This is the floor panel at mid-length of a robot track, where the cables come up from below. One per track, 100 a year.

Datum: the panel's front end and the track's centreline. The beams' inner faces are 620 mm apart; 4 mm switch leads run down beside the left one. Cross members 100 mm wide, with level tops, are centred at 0, 500, 1,000 and 1,500 mm, and the panel ends on the first and last.

A cable chain 190 mm wide runs along a line 10 mm right of centre. Threads in the members, all M6, are placed about that line: ±115 at 30, 500, 1,000 and 1,470 for the chain's side walls; ±78 at 970 for its fixed bracket; ±78 at 1,030 and 1,470 for slide bars behind it. The bracket starts at about 900 and needs a flat floor from there on.

Eight cables rise behind the bracket with plugs of up to 120 × 43 mm. Fitters step on the panel with oily shoes.

The hole for the cables comes first. Behind the bracket, the members leave free space from 1,050 to 1,450 mm, so I cut a hatch 140 × 310 mm there, from 1,080 to 1,390. A 120 × 43 mm plug passes easily, and cables can be changed with the panel in place.

The panel is 3 mm S235 sheet, cut, embossed and folded. Both long edges turn up to 16 mm, which stiffens them and keeps small parts from rolling off. At 608 mm wide it leaves 6 mm on each side, enough for the switch leads.

Fourteen 6.6 mm holes match the threads below. The same screws hold walls, bracket and bars, so the panel needs none of its own.

Raised treads 1 mm high, turned alternately left and right, give grip. They are left out under the walls' feet, and in the chain's lane from 904 mm on, so that bracket and bars sit flat. Sag under a foot beside the hatch is still to be tested.

The model, in build123d:

```python
"""Middle deck. The origin lies on the track's centreline at the panel's mid-length, 750 behind its front end, and level with its underside; x runs to the right, y to the rear."""

import math
from build123d import *

SIDES = (-1, 1)  # left, right
CLEAR = {3: 3.4, 4: 4.5, 5: 5.5, 6: 6.6, 8: 9, 10: 11, 12: 13.5, 16: 17.5, 20: 22}  # ISO 273 medium
SHEET = 3


def shifted(points, x, y):
    return [(a + x, b + y) for a, b in points]


SECTION, SECTIONS = 2000, 6  # length and number of the welded sections that make up the track's bed
BED = SECTION * SECTIONS
BEAM_IN = 310
STATION, FIRST_STATION = 500, 220  # a cross member and two feet at each station
STATIONS = list(range(FIRST_STATION, BED, STATION))
SEAM = 1  # between sheets that lie end to end
DECK_L = 2500
MIDDLE_DECK_L = 1500
MIDDLE_DECK_Y = FIRST_STATION + 2 * DECK_L + MIDDLE_DECK_L // 2
DECK_PATH = [(-302.5, 16), (-302.5, 1.5), (302.5, 1.5), (302.5, 16)]
TREAD_L, TREAD_W, TREAD_H, TREAD_PITCH = 24, 3, 1, 40  # the tread is embossed, not rolled
TROUGH_X, TROUGH_SCREW_X, DECK_SCREW_END = 10, 115, 30
TREAD_COLUMNS = [k for k in range(-7, 7) if abs(k) != 3]  # none under the trough's feet
FEED_Y = STATIONS[12]  # the chain's fixed end stops here, and the glide bars begin
GLIDE_SCREW_X = 78
HATCH_W, HATCH_L, HATCH_Y = 140, 310, FEED_Y + 235 - MIDDLE_DECK_Y  # the cables come up here
CHAIN_END_SCREW = 66
CHAIN_FIXED_Y = FEED_Y - DECK_SCREW_END - CHAIN_END_SCREW
UP = (Align.CENTER, Align.CENTER, Align.MIN)


def on_top(z, points):
    """Places for holes that go down from the level z."""
    return Locations(*[(x, y, z) for x, y in points])


def outline(points):
    """A polygon that faces up, whichever way round its corners are listed."""
    area = sum(a[0] * b[1] - b[0] * a[1] for a, b in zip(points, [*points[1:], points[0]]))
    Polygon(*(points if area > 0 else points[::-1]), align=None)


def folded(path, t, plane=Plane.XZ):
    """The section of a sheet that is folded along a path."""
    points = [Vector(p) for p in path]
    normals = [(b - a).normalized().rotate(Axis.Z, 90) * (t / 2) for a, b in zip(points, points[1:])]
    shifts = [normals[0], *((a + b) / (1 + a.dot(b) / a.dot(a)) for a, b in zip(normals, normals[1:])), normals[-1]]
    rim = [p + s for p, s in zip(points, shifts)] + [p - s for p, s in zip(points, shifts)][::-1]
    with BuildSketch(plane) as section:
        outline([(p.X, p.Y) for p in rim])
        for corner, a, b in zip(points[1:], normals, normals[1:]):
            inward = (a + b) * math.copysign(1, a.cross(b).Z)
            fillet(section.vertices().sort_by_distance(corner + inward)[0], t)
            fillet(section.vertices().sort_by_distance(corner - inward)[0], 2 * t)
    return section.sketch


def embossed(sheet, treads):
    """The sheet with treads (x, y, angle) raised in both its flat faces, three rows at a time."""
    with BuildPart() as tread:
        with BuildSketch():
            Rectangle(TREAD_L + 2 * TREAD_H, TREAD_W + 2 * TREAD_H)
        extrude(amount=TREAD_H, taper=45)
    root, *crown = tread.faces().sort_by(Axis.Z)
    *faces, lower, upper = sheet.faces().sort_by(SortBy.AREA)
    rows, step = sorted({y for _, y, _ in treads}), 3 * TREAD_PITCH
    edges = [-DECK_L, *(y - TREAD_PITCH / 2 for y in range(rows[0] + step, rows[-1], step)), DECK_L]
    for flat in (lower, upper):
        z = flat.center().Z
        for start, end in zip(edges, edges[1:]):
            places = [Location((x, y, z), angle) for x, y, angle in treads if start < y < end]
            band = flat & Solid.make_box(2 * BEAM_IN, end - start, 2, Plane((-BEAM_IN, start, z - 1)))
            for field in band.faces():  # the hatch parts a band in two
                faces.append(field.make_holes([root.outer_wire().moved(place) for place in places if field.is_inside(place.position)]))
            faces += [face.moved(place) for place in places for face in crown]
    return Part([Solid(Shell(faces))])


def trough_screws(length):
    """One screw at each cross member, through the trough's foot and the deck."""
    end = length // 2
    return [(0, y) for y in (DECK_SCREW_END - end, *range(STATION - end, end, STATION), end - DECK_SCREW_END)]


def deck_holes(length, glide_ys=()):
    return [(TROUGH_X + s * x, y) for s in SIDES for x, y in shifted(trough_screws(length), TROUGH_SCREW_X, 0) + [(GLIDE_SCREW_X, y) for y in glide_ys]]


def deck_treads(length, plain_from):
    """The trough's floor is left plain under the chain's fixed end and the glide bars."""
    rows = (length // 2 - TREAD_PITCH // 2) // TREAD_PITCH
    return [(TROUGH_X + k * TREAD_PITCH, j * TREAD_PITCH, 45 if (j + k) % 2 else -45) for j in range(-rows, rows + 1) for k in TREAD_COLUMNS
            if abs(k) > 3 or j * TREAD_PITCH < plain_from]


def glide_screws(length, start=0):
    """Two rows in each bay between cross members, from a distance along the deck."""
    return [bay + y - length // 2 for bay in range(start, length, STATION) for y in (DECK_SCREW_END, STATION - DECK_SCREW_END)]


MIDDLE_DECK_SCREWS = [CHAIN_FIXED_Y + CHAIN_END_SCREW - MIDDLE_DECK_Y, *glide_screws(MIDDLE_DECK_L, MIDDLE_DECK_L - STATION)]
length = MIDDLE_DECK_L
plain_from = CHAIN_FIXED_Y - MIDDLE_DECK_Y
glide_ys = MIDDLE_DECK_SCREWS
hatch = True

with BuildPart() as part:
    extrude(folded(DECK_PATH, SHEET), (length - SEAM) / 2, both=True)
    with on_top(SHEET, deck_holes(length, glide_ys)):
        Hole(CLEAR[6] / 2)
    if hatch:
        with Locations((TROUGH_X, HATCH_Y)):
            Box(HATCH_W, HATCH_L, SHEET, align=UP, mode=Mode.SUBTRACT)

result = embossed(part.part, deck_treads(length, plain_from))
```
